Between a cold aluminium plate and a warm heat sink, something must keep room air and heat away from four Peltier modules, and hold the modules in place during assembly. Take the centre of the sink's upper face as datum. The modules are 20 x 20 x 3.5 mm and stand at (±20, ±22); a raised strip on the sink, 0.5 mm high, already stops them at Y = ±11.75. The plate, 76 x 72 mm, comes down to 3.5 mm above the sink. Six 6.1 mm sleeves pass at X = 0 and ±33.5, Y = ±22. Leads must get out at the left and right, near Y = 0, and are sealed with silicone afterwards. A foam jacket about 88 mm square lands on the rim around the plate, and a circuit board begins at Y = 45.5. The sink may reach 81 °C, and a foil heater 0.5 mm thick, stuck under the plate in a cross between the modules, 100 °C. 600 are needed a year.

Closed-cell EPDM takes up no water, and a self-adhesive sheet can be cut in one stroke on a steel-rule die. At 5 mm thick it is squeezed to 3.5 under the plate, or by 30%, which closes the joint. Under the heater 3 mm is left, and 2.5 where the heater crosses the sink's strip: 50%, about the most that such foam should bear. The heater lies on the foam, so the sheet must be a grade rated for 100 °C in steady use; some cheaper blends are not.

The outline is 88 mm square, so a rim is left outside the plate for the jacket to bond to. On each side one window nests two modules with 0.25 mm of play on three edges; the sink's strip is the fourth. The window widens round the outer sleeve and narrows to a slot 5 mm wide for the leads, short enough to plug with silicone. A middle strip 19.5 mm wide separates the windows and has two 6 mm holes that hug the middle sleeves.

The narrowest web is about 6 mm, more than the thickness, so the foam cuts cleanly. Corners have a 1 mm radius.

The part in build123d (millimetres):

```python
"""Insulating mat."""

from build123d import *

WELL_PITCH = (37.5, 44)
PLATE = (76, 72, 12)
PELTIER = (20, 20, 3.5)
PELTIER_PITCH = (40, WELL_PITCH[1])
NEST_PLAY = 0.25
STACK_X = 33.5
STACK = [(i * STACK_X, j * PELTIER_PITCH[1] / 2) for j in (-1, 1) for i in (-1, 0, 1)]
MAT_W, MAT_T, MAT_R, MAT_SLOT_W = 88, 5, 1, 5  # the plate squeezes it by 30%; silicone plugs the two slots for the leads
SLEEVE_HOLE_D = 6


def mat_outline():
    """On each side a window that nests two modules and their outer sleeves, and narrows to the slot for the leads."""
    edge, row, slot, sleeve = MAT_W / 2, PELTIER_PITCH[1] / 2, MAT_SLOT_W / 2, SLEEVE_HOLE_D / 2
    nest = PELTIER[0] / 2 + NEST_PLAY
    inner, outer = PELTIER_PITCH[0] / 2 - nest, PELTIER_PITCH[0] / 2 + nest
    quarter = [(inner, row + nest), (outer, row + nest), (outer, row + sleeve), (STACK_X + sleeve, row + sleeve), (STACK_X + sleeve, row - sleeve),
               (outer, row - sleeve), (outer, row - nest), (PLATE[0] / 2, slot), (edge, slot), (edge, edge)]
    half = [(x, -y) for x, y in reversed(quarter)] + quarter
    return half + [(-x, -y) for x, y in half]


with BuildPart() as mat:
    with BuildSketch():
        Polygon(*mat_outline(), align=None)
        fillet(vertices(), MAT_R)
        with Locations([at for at in STACK if at[0] == 0]):
            Circle(SLEEVE_HOLE_D / 2, mode=Mode.SUBTRACT)
    extrude(amount=MAT_T)

result = mat.part
```
